A surgeon's T-handle lets go of its tool when this sleeve is lifted 4 mm with a wet glove. Heights count from the plane of two 3 mm balls, which sit in a cross hole of the handle's 11.9 mm nose. While the sleeve is down the balls must stay within a 12 mm circle; lifted, they need 1 mm more on each side. A retaining ring on the nose, 15.6 mm outside and 1 thick, has its upper face at −6 and carries the sleeve. A spring, 14.6 mm outside, presses it down from a shoulder at 18 and is 13 mm long when fitted; above that the handle is 14.9 mm round up to a stop at 27. The whole is steamed at 134 °C. Thirty a year.

One bore does the locking. It is 12 mm wide from 1 mm under the balls' plane up to 5 mm above it, and backs the balls while the sleeve is down. Below, it opens at 45° to 14.2 mm. Lifted by 4 mm, that wider part stands level with the balls and gives each 1.1 mm; on the way down the slope pushes them in again.

The spring stands in a 15 mm pocket, whose wall also guides the sleeve on the handle's 14.9 mm neck. A 16 mm recess at the bottom swallows the retaining ring. The top edge lies at 23 mm, so the stop at 27 ends the lift after 4.

For wet gloves there is a 27 mm flange to pull on, and four shallow grooves below it, which leave at least 1.3 mm of wall under them. I turn it from 420 stainless, which can be hardened so that the balls don't dent the bore, and which bears the steam.

Four 2 mm cross holes open into the spring's pocket, evenly spaced at a height of 8 mm, between the upper two grooves. Without them only gaps of 0.05 mm would lead in there, so blood that creeps in would stay, and steam doesn't remove it. Through the holes the pocket is rinsed before each steaming, while the sleeve is worked up and down.

The model, in CadQuery:

```python
"""Coupling collar. Its spring keeps it over the balls; lifted by its flange, it lets them out into its mouth, and the handle comes off.
The balls' plane, from which the heights count, lies at z = 234 here."""

import cadquery as cq

BALL_Z = 234
NOSE_D = 12
COLLAR_D = 19
COLLAR_Z = (225, 257)
COLLAR_FLANGE = (27, 248)
COLLAR_POCKET = (15, 239)
COLLAR_SEAT = (16, 228)
COLLAR_RIBS = [COLLAR_Z[0] + 5 + 4.5 * k for k in range(4)]
COLLAR_RINSE = (2, 242)  # the rinsing holes into the spring's pocket, between the upper two grooves


def turned(*profile):
    """Revolves a profile of (diameter, z) about the z axis."""
    return cq.Workplane("XZ").polyline([(d / 2, z) for d, z in profile]).close().revolve(360, (0, 0, 0), (0, 1, 0))


(z0, z1), (pocket, floor), (flange, under), (recess, step), d, mouth = COLLAR_Z, COLLAR_POCKET, COLLAR_FLANGE, COLLAR_SEAT, COLLAR_D, NOSE_D + 2.2
ribs = [point for z in COLLAR_RIBS for point in ((d, z), (d - 1.4, z), (d - 1.4, z + 1.5), (d, z + 1.5))]
result = turned((recess, z0), (d - 1, z0), (d, z0 + 0.5), *ribs, (d, under - 1), (flange, under), (flange, under + 1), (d + 1, under + 4), (d - 1.5, z1),
                (pocket, z1), (pocket, floor), (NOSE_D, floor), (NOSE_D, BALL_Z - 1), (mouth, BALL_Z - 2.1), (mouth, step), (recess, step))

rinse = cq.Workplane("YZ", origin=(d / 2, 0, COLLAR_RINSE[1])).circle(COLLAR_RINSE[0] / 2).extrude(3, both=True)
for turn in (45, 135, 225, 315):
    result = result.cut(rinse.rotate((0, 0, 0), (0, 0, 1), turn))
```
